- Visible top of a robot's driven platform. It ties a 1.6 m figure on a mast to the chassis below. 50 a year.
- Datum: x across, y rearward from the wheel axle, z up from its underside.
- Chassis below: 540 x 384, corners R90, with a 4 mm light strip round it. Its 3.5 mm screws rise 6 mm into the deck at (±118, ±165) and (±255, ±45) and must not show on top.
- Mast: 25 mm square tube, corners R2, through (0, -36.5).
- Bolts through to the chassis: M6 at (±34, -18), (±34, 49) and (±128, -44); M5 at (±72, -27) and (±98, -27).
- A cable plug 18.4 across passes at (0, 12).
- Two tyres rise to z = 3, between x = 185 and 205 each side, 33 long about y = 0.
- A shove brings 25 N m through the M6 bolts beside the mast.
- The robot turns about (0, 0) and must pass a 700 mm gap. Wiped with disinfectant.

The deck has to look whole from above while ten bolts, the mast and a cable pass through it. It is 9 mm plywood, routed from the underside in one set-up and painted all over, holes included.

At 600 x 410 it overhangs the chassis by 30 mm at the sides and 13 mm front and rear, which hides the light strip. The 130 mm corner radius brings the swept radius to 316 mm; square corners would sweep 363.

The chassis screws get blind pilots 6.4 mm deep, whose drill points leave 1.8 mm of wood under the top. The tyres get pockets 36 x 50 and 4 mm deep, so 1 mm stays free above them and 5 mm of board remains. A 26 mm square opening with 3 mm corners passes the mast, and a 20 mm hole the cable's plug.

The model, in build123d:

```python
"""Deck."""

import math
from build123d import *

BOARD = 9
SHEET = 2
WOOD_PILOT, WOOD_DEPTH = 2.5, 6.4  # the chassis screws stop 3 short of the top; each holds about 250 N
M5_HOLE = 5.5
M6_HOLE = 6.6
SPINE = 25
SPINE_Y = BOARD + SHEET + SPINE / 2
GUSSET_Y = 12
GUSSET_BOLTS = [(21.5, 30), (21.5, 97)]
ANGLE_X = 85
ANGLE_PITCH = 26
ANGLE_BOLT = 24
DECK, DECK_R, AXLE_Y = (600, 410), 130, 60
SPINE_HOLE = 26
ROUTED_R = 3
WHEEL_POCKET = (36, 50, 4)  # under the deck
MAST_HOLE_AT, MAST_HOLE = (0, 12), 20  # the mast lead's plug passes it
TRACK = 400
PIVOT_X = 28
POST_AT = (100, -44)
SIDES = (1, -1)  # the robot's left, then its right


def both(x, y):
    return [(sx * x, sy * y) for sx in SIDES for sy in SIDES]


def bend(before, at, after, radius):
    """Where a radius begins, peaks and ends in a corner."""
    a, b = (before - at).normalized(), (after - at).normalized()
    half = math.radians(a.get_angle(b)) / 2
    reach = radius / math.tan(half)
    return at + a * reach, at + (a + b).normalized() * (radius / math.sin(half) - radius), at + b * reach


def outline(corners, plane=Plane.XY):
    """A face through corners (u, v) or (u, v, radius), drawn on a plane."""
    points = [Vector(*c[:2]) for c in corners]
    turns = [bend(points[k - 1], p, points[(k + 1) % len(points)], c[2]) if len(c) > 2 else (p,) for k, (p, c) in enumerate(zip(points, corners))]
    edges = []
    for this, following in zip(turns, turns[1:] + turns[:1]):
        if len(this) > 1:
            edges.append(Edge.make_three_point_arc(*this))
        edges.append(Edge.make_line(this[-1], following[0]))
    face = Face(Wire(edges))
    return plane * (face if face.normal_at().Z > 0 else -face)


def mirrored(half):
    """The corners of a symmetric outline from those of its right half."""
    return half + [(-c[0], *c[1:]) for c in reversed(half)]


def turned(*profile):
    """A solid of revolution about z through (radius, z) corners."""
    return Solid.revolve(outline(profile, Plane.XZ), 360, Axis.Z)


def drilled(diameter, depth):
    """A blind hole with its drill point, from the origin toward +z."""
    return turned((0, 0), (diameter / 2, 0), (diameter / 2, depth), (0, depth + 0.3 * diameter))


def rod(diameter, start, end):
    return Solid.make_cylinder(diameter / 2, end - start, Plane.XY.offset(start))


def drill(places, *hole):
    """Takes a hole out of the piece being built at each place."""
    with Locations(*places):
        add(list(hole), mode=Mode.SUBTRACT)


ANGLE_HOLES = [s * ANGLE_X + k * ANGLE_PITCH / 2 for s in SIDES for k in SIDES]
DECK_SCREWS = both(118, 165) + both(255, 45)
FOOT_BOLTS = [(x, BOARD + ANGLE_BOLT - AXLE_Y) for x in ANGLE_HOLES]
SOCKET_BOLTS = [(s * (SPINE / 2 + x), GUSSET_Y + y - AXLE_Y) for x, y in GUSSET_BOLTS for s in SIDES]  # M6, beside the mast
POSTS = [(s * (PIVOT_X + POST_AT[0]), POST_AT[1]) for s in SIDES]


def spine_way():
    return outline([(x, y + SPINE_Y - AXLE_Y, ROUTED_R) for x, y in mirrored([(SPINE_HOLE / 2, s * SPINE_HOLE / 2) for s in SIDES])])


with BuildPart() as deck:
    with BuildSketch():
        RectangleRounded(*DECK, DECK_R)
        add(spine_way(), mode=Mode.SUBTRACT)
    extrude(amount=BOARD)
    with BuildSketch():
        with Locations((TRACK / 2, 0), (-TRACK / 2, 0)):
            RectangleRounded(*WHEEL_POCKET[:2], 2 * ROUTED_R)
    extrude(amount=WHEEL_POCKET[2], mode=Mode.SUBTRACT)
    drill(SOCKET_BOLTS + POSTS, rod(M6_HOLE, 0, BOARD))
    drill(FOOT_BOLTS, rod(M5_HOLE, 0, BOARD))
    drill([MAST_HOLE_AT], rod(MAST_HOLE, 0, BOARD))
    drill(DECK_SCREWS, drilled(WOOD_PILOT, WOOD_DEPTH))

result = deck.part
```
